Cover the speed controller on a drone's arm and get rid of its heat, about 40 W in a hover. It sits under the rotor, in the downwash.

Datum: the centre of the sealing face, x toward the motor. A plastic tray meets it there through a gasket, 126 × 62 mm with 7 mm corners. At the motor end both have a tongue, 32 mm wide, that runs out to x = 71. Four M4 screws come up through the tray at (±54, ±25.5) mm. The power transistors' tops are level with the sealing face, under a 34 mm square centred at x = 20. A 2.5 mm gap pad of 3 W/mK goes on them and should be squeezed to about 1.8 mm.

Three motor leads leave through a rubber seal, 24 mm wide, 17 mm high and 3 mm thick, standing on the gasket at x = 69.5. Keep rain, rinsing water and chemicals out. Quantity: 80,000 yearly.

Heat decides the material: the lid is the heat sink, so it is aluminium, and A380 die casting gives fins and seal groove in one shot.

A block reaches down from the roof to 1.8 mm above the transistors. The pad then costs at least 40 W × 0.0018 m / (3 W/mK × 0.034² m²) = 21 K. That counts the whole square, but heat crosses only where the transistors' tops touch the pad: if they fill half of it, the pad costs 42 K. Thirteen fins, 2 mm thick and 5 mm high, stand on the roof. Over the block the gaps between them go on down to 3 mm above the pad, so there is no thick lump of metal there, and air reaches the hottest place.

The roof is 15 mm high with a 2.2 mm wall. At the motor end it rises into a hood for the leads. A groove in it holds the rubber seal and is 0.4 mm shallower than the seal is high, which presses it onto the gasket. The M4 threads are tapped into cored corners. The outer walls have 3° of draft.

CAD program (CadQuery, mm):

```python
"""Controller lid. Z = 0 is the arm's axis; the sealing face, the brief's datum, lies at Z = 42."""

import math
import cadquery as cq

PITCH = {2: 0.4, 3: 0.5, 4: 0.7, 5: 0.8, 6: 1, 8: 1.25, 10: 1, 16: 1.5, 20: 1.5}
ESC_SIZE = (126, 62)
ESC_HOOD, ESC_HOOD_W, ESC_HOOD_TOP = 74, 32, 61  # where the phase leads leave
ESC_RIM = 42
ESC_LID = 57
ESC_FIN = 62
ESC_SCREWS = [(x, y) for x in (-54, 54) for y in (-25.5, 25.5)]
ESC_BOARD_Z = 38
PHASE_SEAL_X = 69.5
PHASE_SEAL_SIZE = (24, 17)
ESC_PAD = (20, 0, 34, 34)  # centre, length, width
BOARD_T = 1.6
SEAL_T = 3  # rubber cable seals; a knife cut to the bore lets them over the loom, which is blocked inside with sealant


def tan(angle):
    return math.tan(math.radians(angle))


def tapered(w, h, r, z0, z1, draft=1, x=0, y=0):
    """The rounded rectangle drawn from z0 to z1, narrowing by the draft."""
    inset = abs(z1 - z0) * tan(draft)
    foot = cq.Sketch().rect(w, h)
    end = cq.Sketch().rect(w - 2 * inset, h - 2 * inset)
    if r:
        foot = foot.vertices().fillet(r)
        end = end.vertices().fillet(r - inset)
    return (
        cq.Workplane("XY", origin=(x, y, z0))
        .placeSketch(foot, end.moved(cq.Location((0, 0, z1 - z0))))
        .loft(ruled=True)
    )


def room_outline(z, r, inset=0):
    """The room's closed wire at height z, moved inward by inset."""
    x1, x2, y1, y2 = 49 - inset, 60.5 - inset, 21 - inset, 28.5 - inset
    half = [(x1, -y2), (x1, -y1), (x2, -y1), (x2, y1), (x1, y1), (x1, y2)]
    corners = half + [(-x, y) for x, y in reversed(half)]
    wire = cq.Wire.makePolygon([cq.Vector(x, y, 0) for x, y in corners], close=True)
    outer = [v for v in wire.Vertices() if abs(v.X) > x2 - 0.01 or abs(v.Y) > y2 - 0.01]
    wire = wire.fillet2D(r - inset, outer)
    inner = [v for v in wire.Vertices() if abs(v.X) < x1 + 0.01 and abs(v.Y) < y1 + 0.01]
    return wire.fillet2D(r + inset, inner).moved(cq.Location((0, 0, z)))


def tapped(m, depth):
    """The tool for a tapped hole up from Z = 0, with the drill's point."""
    r, deep = round(m - PITCH[m], 1) / 2, depth + 3 * PITCH[m]
    return (
        cq.Workplane("XZ")
        .polyline([(0, -1), (m / 2, -1), (m / 2, depth), (r, depth), (r, deep), (0, deep + r / tan(59))])
        .close()
        .revolve(360, (0, 0, 0), (0, 1, 0))
    )


ESC_PAD_Z = (ESC_BOARD_Z + BOARD_T + 2.4, ESC_BOARD_Z + BOARD_T + 4.2)


def make_controller_lid():
    wall = 2.2
    x, y, long, wide = ESC_PAD

    lid = tapered(ESC_SIZE[0] - 0.6, ESC_SIZE[1] - 0.6, 6.7, ESC_RIM, ESC_LID, 3)
    lid = lid.union(tapered(29, ESC_HOOD_W - 1, 4, ESC_RIM, ESC_HOOD_TOP, 3, ESC_HOOD - 14.5))

    ceiling = ESC_LID - wall
    room = cq.Solid.makeLoft(
        [room_outline(ESC_RIM, 3), room_outline(ceiling, 3, (ceiling - ESC_RIM) * tan(3))], True
    )
    lid = lid.cut(cq.Workplane(obj=room))

    # reaches down to the transistors
    lid = lid.union(tapered(long + 2, wide + 2, 3, ESC_LID - 1, ESC_PAD_Z[1], 3, x, y))
    slot = tapered(4, wide - 4, 1.2, ESC_LID + 1, ESC_PAD_Z[1] + 3, 2.5).val()
    lid = lid.cut(
        cq.Workplane("XY", origin=(x, y, 0)).rarray(6, 1, 5, 1).eachpoint(lambda loc: slot.moved(loc))
    )

    # fins
    fin = tapered(2, 44, 0.8, ESC_LID - 0.5, ESC_FIN, 2.5).val()
    lid = lid.union(
        cq.Workplane("XY", origin=(x - 21, y, 0)).rarray(6, 1, 13, 1).eachpoint(lambda loc: fin.moved(loc))
    )

    # way out for the phase leads, and the groove for their seal
    lid = lid.cut(tapered(30, 18, 0, ESC_RIM - 1, ESC_RIM + 15.5, 3, ESC_SIZE[0] / 2))
    lid = lid.cut(
        tapered(SEAL_T + 0.3, PHASE_SEAL_SIZE[0] + 0.2, 0, ESC_RIM - 1, ESC_RIM + PHASE_SEAL_SIZE[1] - 0.4, 1.1, PHASE_SEAL_X)
    )

    screw_hole = tapped(4, 10)
    for sx, sy in ESC_SCREWS:
        lid = lid.cut(screw_hole.translate((sx, sy, ESC_RIM)))
    return lid


result = make_controller_lid()
```
